We need the bottom side member of a welded floor stand for a 280 kg handling arm. Two per stand, 2,000 a year.

Measure forward from the rear face of the rear leg. Two legs of 75 mm square tube stand on the member, centred at 37.5 and 362.5 mm. Cross members of the same tube butt against its inner side at 37.5, 362.5 and 512.5 mm. It rests on two 12 mm foot plates, one reaching forward to 50 mm, the other starting at 500 mm. Their anchor bolts stand at −50 and 600 mm; keep 30 mm free round each for the spanner.

The front leg can press down with 6.3 kN when the arm brakes hard. Everything is welded and painted together, and stands in oil mist.

This is a short beam on two feet, with a leg near one third of its span. Square tube in S235, 75 × 75 × 3, gives legs and cross members a face of their own width to weld to, and only needs sawing. Between its 6 mm corners that face is flat for 63 mm, so two walls of each joining tube stand over a rounded corner, and the weld there must fill the groove.

Taking the supports at the middle of each bearing, 500 mm apart, the front leg bends it with 6.3 kN × 162.5 × 337.5 / 500 = 0.7 kN m. The section modulus is about 19,000 mm³, so the stress is about 36 MPa, far below the 235 MPa yield. The stand is sized for stiffness and welding, not strength.

The length is 550 mm. The rear end is flush with the leg, the front end bears 50 mm on its foot plate, and both anchors stay 50 mm from the tube's ends. There are no holes. The ends are cut square so that they can be closed by welding.

The model, in CadQuery:

```python
"""Skid. It lies along x with its middle at the origin, 275 mm forward of the rear leg's rear face."""

import cadquery as cq

TUBE, TUBE_WALL, TUBE_R = 75, 3, 6
SKID_L = 550


def square_tube(plane, length):
    bore = TUBE - 2 * TUBE_WALL
    outer = cq.Sketch().rect(TUBE, TUBE).vertices().fillet(TUBE_R)
    inner = cq.Sketch().rect(bore, bore).vertices().fillet(TUBE_R - TUBE_WALL)
    start = cq.Workplane(plane).workplane(offset=-length / 2)
    return start.placeSketch(outer).extrude(length).cut(start.placeSketch(inner).extrude(length, combine=False))


result = square_tube("YZ", SKID_L)
```
